A spring balancer on a robot arm pulls through this rod with up to 9 kN, always in tension, over a stroke of 309 mm. Distances run down from the balancer's upper eye with the arm upright. The rod's top seats at 108 mm in a piston, in a recess 63.6 mm across and 25 mm deep, whose floor is 20 mm thick and has a 26 mm hole. At 875 mm it meets the flat face of an eye piece tapped M24, 40 mm deep. In between it slides in a bronze bush of 63.7 mm bore and 63.5 mm length. Part of it comes out into a dusty hall at every move, behind a simple guard tube; 800 are needed a year.

The surface matters more than the strength: the rod slides in bronze at every move of the arm, and dust reaches it. Hardened shaft is sold ready ground, so I buy it at 63.5 mm, which leaves 0.2 mm in the bush, and touch only its ends.

It is sawn to 767 mm, from the piston's recess to the eye piece's face.

Both ends are tapped M24, 45 mm deep. A bolt through the piston's floor and a stud into the eye piece then hold the rod, without welding on hardened steel. At the thread, 9 kN over 353 mm² is about 26 MPa.

There are no steps or grooves. The bush can go on from either end, and its bore meets no edge along the stroke. But sharp hardened ends would scrape the bronze as the bush goes on, with only 0.1 mm of play all round. So both ends have a chamfer of 1 mm at 45°, and their tips, 61.5 mm across, enter the bush with 1.1 mm all round.

CAD program (CadQuery, mm):

```python
"""Piston rod."""

import cadquery as cq

LOWER_ARM = 1280
BALANCER_LEVER = 300
PITCH = {3: 0.5, 4: 0.7, 5: 0.8, 6: 1, 8: 1.25, 10: 1.5, 12: 1.75, 14: 1.5, 16: 2, 20: 2.5, 24: 3}
PISTON_Z, PISTON_ROD_D, ROD_EAR_L = (-108, -88), 63.5, 105  # piston


def tap_drill(d, depth):
    return round(d - PITCH[d] + 0.01, 1), depth + 3 * PITCH[d]


def cutter(d, depth):
    """A tapped hole that goes in along -z from the origin."""
    r = d / 2
    core, deep = tap_drill(d, depth)
    return (
        cq.Workplane("XZ")
        .polyline([(0, 0), (r, 0), (r, -depth), (core / 2, -depth), (core / 2, -deep), (0, -deep - 0.3 * core)])
        .close()
        .revolve(360, (0, 0, 0), (0, 1, 0))
    )


ROD_END_Z = BALANCER_LEVER - LOWER_ARM + ROD_EAR_L

tap = cutter(24, 45)

result = (
    cq.Workplane("XY", origin=(0, 0, ROD_END_Z))
    .circle(PISTON_ROD_D / 2)
    .extrude(PISTON_Z[0] - ROD_END_Z)
    .edges("%CIRCLE")
    .chamfer(1)  # hardened ends must not scrape the bronze bush
    .cut(tap.translate((0, 0, PISTON_Z[0])))
    .cut(tap.rotate((0, 0, 0), (1, 0, 0), 180).translate((0, 0, ROD_END_Z)))
)
```
